- The moving jaw of a sprung phone cradle; 200,000 a year, for use in hot cars.
- Datum: x from the cradle's middle toward this jaw, y from its back toward the phone, z from mid-height. All positions are with the jaw shut.
- It travels 31 mm in +x and shuts against the body's end face at x = 23.
- Guides: a front wall at y = 10.9, side walls at z ±11.2, cover ledges at y = 5.4.
- Two springs draw it shut: 5.4 mm outside, 4.4 mm inside, 63 mm free, axes at y 8, z ±6.8. Their fixed ends rest at x = 23 on seats 2 mm thick, forked 2.2 mm wide. They must not buckle.
- A fixed rib, 1.6 mm thick, at z = 0, x 16 to 22.8, is there to end the travel.
- The body's front wall reaches over this jaw to x = 28.2, z ±11, y 10.9 to 12.5.
- A soft pad with a 19 mm wide keel backs on x = 31.1; its tip lies at y = 29.
- Worst load: a 60 N outward pull at the tip, fully open.

A pull at the tip tries to twist the jaw out of its guides, so it has a long tongue: 49.5 mm, of which 18.5 mm is still inside at full travel. Jaw and tongue are one polycarbonate moulding, made in a two-part mould, with the windows open along the draw. The pad's seat runs out through the jaw's tip at its full width of 23.6 mm, since a seat that stopped short of the tip would leave a 0.2 mm undercut on each side of the keel's slot.

The tongue is four rails round two 5.8 mm spring windows. Together the rails are 8.4 mm wide and 5.1 mm deep. With 60 N acting 21 mm from their middle they see 60 x 21 / 36 + 60 / 43 = 36 MPa. PC-ABS would bear that at room temperature, where it yields at 50 or so, but in a hot car, at 80 °C, it yields at 35 or so, and there the tongue would just fail. So the jaw is polycarbonate, which still bears about 45 MPa at that heat, a quarter more than the rails see. Their rear edges are rounded into the jaw.

A 33 mm spigot stands in each window, since a free spring 12 times as long as it is wide would buckle. The spigots are 1.4 mm thick and pass through the forked seats. A 3 mm bar between the inner rails meets the fixed rib after 31 mm.

Pockets core out the thick corner under the body's front wall. Two ribs between them carry the inner rails on into the jaw.

The part in CadQuery (millimetres):

```python
"""Sliding jaw, in polycarbonate."""

from math import radians, sqrt, tan
import cadquery as cq

FINE_DRAFT = 0.5
WALL, PLAY, ROUND = 1.6, 0.2, 0.4
WIDTH, HEIGHT, DEPTH = 70, 31.6, 29.5
BACK_R, CORNER_R = 120, 13.5  # the back, seen from above
CROWN, BEVEL_Z = 1.5, 13.8  # the back falls away by CROWN up to the bevel
BEVEL_BACK, BEVEL_JAW = 3, 1.3  # width of the bevel on the back and on the jaws
EDGE_X, EDGE_Y, EDGE_BOW_R, EDGE_R = 30.1, 8.2, 220, 7  # inner edge of the top and bottom faces
JAW_LEAN = 3  # the outer faces of the jaws lean toward each other
JAW_X, ROOT_R = 29.2, 4  # their inner faces have draft instead, so that they need no side core
FRONT_Y, FRONT_Z = 12.5, 12  # flat face that the phone lies on
TIP_X, TIP_R, TIP_BOW, TIP_BEVEL = 31.7, 4.2, 0.8, 4.5  # the tips are bevelled outward of TIP_X
SEAM_X, SEAM_Y = 23, 7.2  # between body and sliding jaw
PAD_Y, PAD_LENGTH, PAD_HEIGHT, PAD_R = 17.5, 11.5, 23.2, 2.5
PAD_SEAT = 0.2
KEEL_HEIGHT = 19
RECESS = 1.9
STROKE, FLOOR_Y = 31, FRONT_Y - WALL
TONGUE_X, TONGUE_Y, TONGUE_Z, RAIL_R = -26.5, 5.6, 11, 1
STOP_X, STOP_WIDTH, STOP_BAR = 16, 1.6, 3
STOP_SLOT = STOP_WIDTH + 2 * PLAY
SEAT = 2
SPRING_Z = 6.8
SPRING_D = 5.4
SPRING_X, SPRING_Y = TONGUE_X + WALL, FLOOR_Y - PLAY - SPRING_D / 2
WINDOW = SPRING_D + 2 * PLAY
SPIGOT_LENGTH, SPIGOT_WIDTH, SPIGOT_DEPTH, SPIGOT_POINT = 33, 1.4, 3.8, 4  # it keeps the spring from buckling
RAIL_Z, RAIL_RIB = (STOP_SLOT / 2 + SPRING_Z - WINDOW / 2) / 2, 2.6  # middle of an inner rail, and the rib that carries it on
APRON_X = 28.2  # the body's front wall runs on over the pockets of the sliding jaw


def lean(length, angle):
    return length * tan(radians(angle))


def block(x0, x1, y0, y1, height, z=0, draft=FINE_DRAFT):
    """A block that stands on the plane y0 and narrows toward y1."""
    plane = cq.Plane(((x0 + x1) / 2, y0, z), (1, 0, 0), (0, y1 - y0, 0))
    return cq.Workplane(plane).rect(x1 - x0, height).extrude(abs(y1 - y0), taper=draft)


def loft(sections, ruled=False):
    return cq.Workplane(obj=cq.Solid.makeLoft(sections, ruled))


def plan(z, x, y, bow_r, corner_r, angle=-FINE_DRAFT):
    """A U at height z: a bow through y, round corners, and sides that lean in by angle and pass x at half depth."""
    rear, tip = x + lean(DEPTH / 2 - y, angle), x - lean(DEPTH, angle)
    end = y + bow_r - sqrt(bow_r**2 - rear**2) if bow_r else y
    u = cq.Workplane(origin=(0, 0, z)).polyline([(rear, end), (tip, 1.5 * DEPTH), (-tip, 1.5 * DEPTH), (-rear, end)])
    if bow_r:
        u = u.threePointArc((0, y), (rear, end))
    u = u.close()
    return u.val().fillet2D(corner_r, u.vertices("<Y").vals())


def back(z, inset, jaw_inset=None):
    """The outline of the back at height z, set in from the crown."""
    return plan(z, WIDTH / 2 - (jaw_inset or inset), inset, BACK_R - inset, CORNER_R - inset, JAW_LEAN)


def crowned(inset=0):
    """All that lies inside the crowned back, or inside a wall of that thickness."""
    return loft([back(-BEVEL_Z, inset + CROWN), back(0, inset), back(BEVEL_Z, inset + CROWN)])


def bowed(root, tip, root_half, tip_half, tip_r):
    """The outline of a jaw or pad, with a bowed tip and round corners."""
    view = (
        cq.Workplane()
        .polyline([(tip - TIP_BOW, tip_half), (root, root_half), (root, -root_half), (tip - TIP_BOW, -tip_half)])
        .threePointArc((tip, 0), (tip - TIP_BOW, tip_half))
        .close()
    )
    return view.val().fillet2D(tip_r, view.vertices(">X").vals())


def side_view(x, depth):
    root, tip = (HEIGHT / 2 + lean(SEAM_Y - y, FINE_DRAFT) for y in (-1, depth - TIP_BOW))
    return bowed(-1, depth, root, tip, TIP_R).moved(cq.Location(cq.Plane.named("YZ", (x, 0, 0))))


def cradle():
    """The closed cradle as one solid."""
    top, beyond = HEIGHT / 2 + 0.1, WIDTH / 2 + 0.5
    edge, front = (EDGE_X, EDGE_Y, EDGE_BOW_R, EDGE_R), (JAW_X, FRONT_Y, 0, ROOT_R)
    solid = crowned()
    for side in (1, -1):  # bevels
        solid = solid.union(loft([back(side * BEVEL_Z, CROWN), back(side * top, CROWN + BEVEL_BACK, CROWN + BEVEL_JAW)]))
    solid = solid.intersect(
        loft([side_view(-beyond, DEPTH - TIP_BEVEL), side_view(-TIP_X, DEPTH), side_view(TIP_X, DEPTH), side_view(beyond, DEPTH - TIP_BEVEL)],
             ruled=True)
    )
    # the room for the phone
    room = loft([plan(-top, *edge), plan(-FRONT_Z, *front), plan(FRONT_Z, *front), plan(top, *edge)], ruled=True).clean()
    room = room.edges("|X").edges("<Y").fillet(2)
    skins = [solid.shells().val(), room.shells().val()]

    def on_rim(edge):
        """Whether an edge lies where the room breaks through the outside."""
        middle = cq.Vertex.makeVertex(*edge.positionAt(0.5).toTuple())
        return all(middle.distance(skin) < 0.01 for skin in skins)

    return solid.cut(room).edges().filter(on_rim).fillet(ROUND)


def beside_seam():
    """All that lies on the jaw's side of the seam, with draft both ways from the parting."""
    x, rear, front = SEAM_X + lean(DEPTH, FINE_DRAFT), SEAM_Y - DEPTH, SEAM_Y + DEPTH
    return (
        cq.Workplane()
        .polyline([(x, rear), (SEAM_X, SEAM_Y), (x, front), (WIDTH, front), (WIDTH, rear)])
        .close()
        .extrude(HEIGHT, both=True)
    )


def pad_place():
    """The floor of the jaw's slot at the pad's root; its z points at the other jaw."""
    slope = lean(1, FINE_DRAFT)
    return cq.Plane((JAW_X + RECESS, PAD_Y, 0), (slope, 1, 0), (-1, slope, 0))


def recess(end, radius):
    """A pad's shallow seat and the slot for its keel, both open to the tip; the slot runs round a radius into y = end."""
    x, spread = JAW_X + RECESS, lean(DEPTH, FINE_DRAFT)
    slot = block(x - DEPTH - spread, x + spread, PAD_Y + DEPTH, end, KEEL_HEIGHT + 2 * PLAY + 2 * spread)
    slot = slot.edges("<Y").edges(">X").fillet(radius)
    floor = cq.Workplane(pad_place()).workplane(offset=RECESS - PAD_SEAT)
    # the seat is drawn on past the jaw's tip, so that no lip lies across the draw
    outline = bowed(0, 2 * PAD_LENGTH, PAD_HEIGHT / 2, PAD_HEIGHT / 2, PAD_R).offset2D(PLAY)[0]
    seat = floor.newObject([outline.moved(cq.Location(floor.plane))]).toPending().extrude(1)
    return slot.union(seat)


def opening(x0, x1, y, height, z):
    """An opening in the tongue with round corners, which widens from the parting toward y."""
    depth = abs(y - SEAM_Y)
    return (
        cq.Workplane(cq.Plane(((x0 + x1) / 2, y, z), (1, 0, 0), (0, SEAM_Y - y, 0)))
        .rect(x1 - x0 - 2 * PLAY, height - 2 * PLAY)
        .offset2D(PLAY + lean(depth, FINE_DRAFT))
        .extrude(depth, taper=FINE_DRAFT)
    )


def tongue():
    """Four rails round two spring windows, tied by the foot and the stop bar, with a spigot in each window."""
    legs = cq.Workplane()
    for y in (TONGUE_Y - RAIL_R, FLOOR_Y - PLAY):  # draft both ways from the parting
        half = (
            block(TONGUE_X, SEAM_X + 1, SEAM_Y, y, 2 * TONGUE_Z)
            .cut(opening(SPRING_X, WIDTH, y, WINDOW, SPRING_Z))
            .cut(opening(SPRING_X, WIDTH, y, WINDOW, -SPRING_Z))
            .cut(opening(SPRING_X, STOP_X - STROKE - STOP_BAR, y, STOP_SLOT, 0))
            .cut(opening(STOP_X - STROKE, WIDTH, y, STOP_SLOT, 0))
        )
        legs = legs.union(half) if legs.objects else half

    # the rails are rounded into the jaw, and the foot clears the curve of the cover
    rail_r = RAIL_R - 0.1
    rear = (
        cq.Workplane()
        .moveTo(SEAM_X, 0)
        .lineTo(SEAM_X, TONGUE_Y - rail_r)
        .tangentArcPoint((-rail_r, rail_r))
        .lineTo(TONGUE_X + 1, TONGUE_Y)
        .lineTo(TONGUE_X - 1, TONGUE_Y + 2)
        .lineTo(TONGUE_X - 1, 0)
        .close()
        .extrude(HEIGHT, both=True)
    )
    legs = legs.cut(rear)

    for z in (SPRING_Z, -SPRING_Z):
        spigot = cq.Workplane("YZ", origin=(SPRING_X + SPIGOT_LENGTH - SPIGOT_POINT, SPRING_Y, z))
        shaft = spigot.rect(SPIGOT_DEPTH, SPIGOT_WIDTH).extrude(SPIGOT_POINT - SPIGOT_LENGTH - 0.5)
        point = spigot.rect(SPIGOT_DEPTH, SPIGOT_WIDTH).extrude(SPIGOT_POINT, taper=5)  # their points find the forks
        legs = legs.union(shaft).union(point)
    return legs


jaw = (
    cradle()
    .intersect(beside_seam())
    .cut(recess(FLOOR_Y - PLAY, 2.3))
    .cut(block(SEAM_X - 1, APRON_X + 2 * PLAY, PAD_Y, FLOOR_Y - PLAY, 2 * TONGUE_Z + 3 * PLAY))  # for the apron
    .union(tongue())
)

# pockets core out the corner, between two ribs that carry the inner rails on
pockets = block(SEAM_X + SEAT + ROUND, APRON_X, FLOOR_Y, 0, 2 * TONGUE_Z + PLAY).union(
    block(APRON_X - 1, JAW_X + RECESS - ROUND, PAD_Y, 0, KEEL_HEIGHT)
)
for side in (1, -1):
    pockets = pockets.union(block(SEAM_X - 1, APRON_X - 1, FLOOR_Y, 0, WINDOW, side * SPRING_Z))
    pockets = pockets.cut(block(SEAM_X, WIDTH, 0, DEPTH, RAIL_RIB, side * RAIL_Z))
pockets = pockets.intersect(crowned(WALL + ROUND))

result = jaw.cut(pockets)
```
